We need a finger guard for the oven's air openings at the back of a gas chromatograph. The oven breathes through two round ducts, each with a 73 mm bore, that end just inside the rear panel. One blows out air that can start at 450 °C.

Take the duct's axis on the panel's outer face as datum. The panel is 1 mm powder-coated steel with an 88.2 mm round opening on that axis, and 2.7 mm pilot holes for 3.5 mm tapping screws at 50 mm to the left and right. The second opening is 163 mm above the first.

A 12 mm test finger must not get in, and the air should be held back as little as possible. The coating beside the opening must not take the full heat of the jet. We need 4,000 a year.

The guard has to stop a finger, pass air and stand in a 450 °C jet. Paint would burn there, so it is bare stainless 304, laser-cut from 1 mm sheet and tumbled to take off the burrs.

The grille is a honeycomb of 37 hexagons, 10.4 mm across flats on a 12 mm pitch. A 12 mm finger can't enter, and the 1.6 mm webs leave (10.4 / 12)² = 75% of the area open. Round holes with the same pitch and web would leave less.

The plate is 112 x 96 mm. It covers the 88.2 mm opening with at least 3.9 mm of overlap, so the jet passes through steel that has no coating. Two 4 mm holes at ±50 mm take the screws, with 6.8 mm of metal between them and the nearest cells. The corners are rounded to 4 mm. The plate is flat and the same on both sides, so it can't be fitted wrongly.

The guard keeps a finger out of the duct, but not off the grille, which the jet makes hot enough to burn skin. The bare plate gives no warning, and a label on it would burn as paint does. So the rear panel's designer is asked for a 25 mm hot-surface label (ISO 7010 W017) midway between the two guards, 163 / 2 = 81.5 mm above the lower duct's axis. There 163 - 96 = 67 mm is free, which leaves 21 mm of panel above and below the label. It should be printed on polyimide film, since the panel gets warm there. The guard must not be used before this label is on the panel. The guard itself needs no change for it.

The model, in build123d:

```python
"""Duct guard."""

import math
from build123d import *

X, Y, Z = Vector(1, 0, 0), Vector(0, 1, 0), Vector(0, 0, 1)


def polar(radius, angle, centre=(0, 0)):
    return centre[0] + radius * math.cos(math.radians(angle)), centre[1] + radius * math.sin(math.radians(angle))


COVER_T = 1
CLEAR = 4
GRILLE_PITCH = 12
DUCT_D = 76.2
GUARD_SCREWS = (-50, 50)


def about(centre, places):
    return [(centre[0] + u, centre[1] + v) for u, v in places]


AXES, PLANES = {"X": X, "Y": Y, "Z": Z}, {"X": Plane.YZ, "Y": Plane.XZ, "Z": Plane.XY}


def rect(u0, u1, v0, v1, radius=0):
    with BuildSketch() as sketch:
        with Locations(((u0 + u1) / 2, (v0 + v1) / 2)):
            if radius:
                RectangleRounded(abs(u1 - u0), abs(v1 - v0), radius)
            else:
                Rectangle(abs(u1 - u0), abs(v1 - v0))
    return sketch.sketch.faces()


def discs(places, diameter):
    return [Face(Wire.make_circle(diameter / 2, Plane((u, v, 0)))) for u, v in places]


def hexagons(places, across_flats, rotation=0):
    corners_ = [polar(across_flats / math.sqrt(3), rotation + 60 * k) for k in range(6)]
    return [Face(Wire.make_polygon(about(place, corners_))) for place in places]


def pad(faces, axis, start, end, draft=0, mode=Mode.ADD, blend=0):
    """Extrudes a sketch along an axis, narrowing toward its end, whose edges blend rounds. Sketches read (y, z) on X, (x, z) on Y and (x, y) on Z."""
    way = AXES[axis] * math.copysign(1, end - start)
    placed = [face.moved(Pos(AXES[axis] * start) * PLANES[axis].location) for face in faces]
    placed = [face if face.normal_at().dot(way) > 0 else -face for face in placed]
    if not draft:
        return extrude(placed, amount=abs(end - start), dir=way, mode=mode)
    solids = [Solid.extrude(face, way * abs(end - start)) for face in placed]
    walls = lambda solid: [face for face in solid.faces() if abs(face.normal_at().dot(way)) < 0.5]
    solids = [solid.draft(walls(solid), Plane(AXES[axis] * start, z_dir=way), draft) for solid in solids]
    return add([solid.fillet(blend, solid.faces().sort_by(Axis((0, 0, 0), way))[-1].edges()) if blend else solid for solid in solids], mode=mode)


def pocket(faces, axis, start, end, draft=0, blend=0):
    return pad(faces, axis, start, end, draft, Mode.SUBTRACT, blend)


def honeycomb(radius):
    """A grille whose cells keep a finger out."""
    cells = [(GRILLE_PITCH * (i + j % 2 / 2), GRILLE_PITCH * math.sqrt(3) / 2 * j) for i in range(-8, 9) for j in range(-8, 9)]
    return hexagons([cell for cell in cells if math.hypot(*cell) < radius - 4], GRILLE_PITCH - 1.6, 30)


with BuildPart() as part:
    pad(rect(-56, 56, -48, 48, 4), "Y", 0, COVER_T)
    pocket(honeycomb(DUCT_D / 2 + 2) + discs([(d, 0) for d in GUARD_SCREWS], CLEAR), "Y", 0, COVER_T)

result = part.part
```
